A palletizing robot stands on a welded steel plinth. This part closes one end of the plinth and helps carry the top plate.

- Side walls: 10 mm plate, their inner faces 948 mm apart. This wall stands between them, flush with their ends.
- Height: 208 mm between the floor rail (10 mm plate) and the underside of the 25 mm top plate.
- The top plate overhangs the wall's outer face by 6 mm.
- Load: about 35 kN downward when the loaded arm leans over this end, about 11 kN upward when it leans the other way.
- Surroundings: wash water on a concrete floor.
- Needed: 200 a year.

The wall has to fill a gap of 948 × 208 mm and pass 35 kN down to the floor rail. A plain rectangle does that, laser-cut from S235, which welds easily and takes zinc well.

I choose 10 mm, the plate that the side walls and rails are already cut from. Stress doesn't ask for it: 35,000 N / (948 × 10 mm) is under 4 MPa. But the thickness gives the welds enough metal beside a 25 mm top, and it keeps a wall 208 mm high far from buckling.

There are no holes, folds or ribs. All four edges butt against their neighbours and are welded, and the top's 6 mm overhang leaves a ledge for the outer seam. The wall is galvanised with the finished plinth, so that the seams are covered too.

The model, in build123d:

```python
"""Plinth end."""

from build123d import *

PLINTH_H = 250
PLINTH_W = 980
PLINTH_TOP_T, PLINTH_T, PLINTH_LIP = 25, 10, 6
PAD_T = 7
WALL_H = PLINTH_H - PAD_T - PLINTH_TOP_T - PLINTH_T
length = PLINTH_W - 2 * (PLINTH_LIP + PLINTH_T)
width = WALL_H
thickness = PLINTH_T
radius = 0
holes = ()
d = 0
edge = 0

with BuildPart() as part:
    with BuildSketch():
        RectangleRounded(length, width, radius) if radius else Rectangle(length, width)
        if holes:
            with Locations(*holes):
                Circle(d / 2, mode=Mode.SUBTRACT)
    extrude(amount=thickness)
    if edge:
        chamfer([rim for face in part.faces().filter_by(Plane.XY) for rim in face.outer_wire().edges()], edge)

result = part.part
```
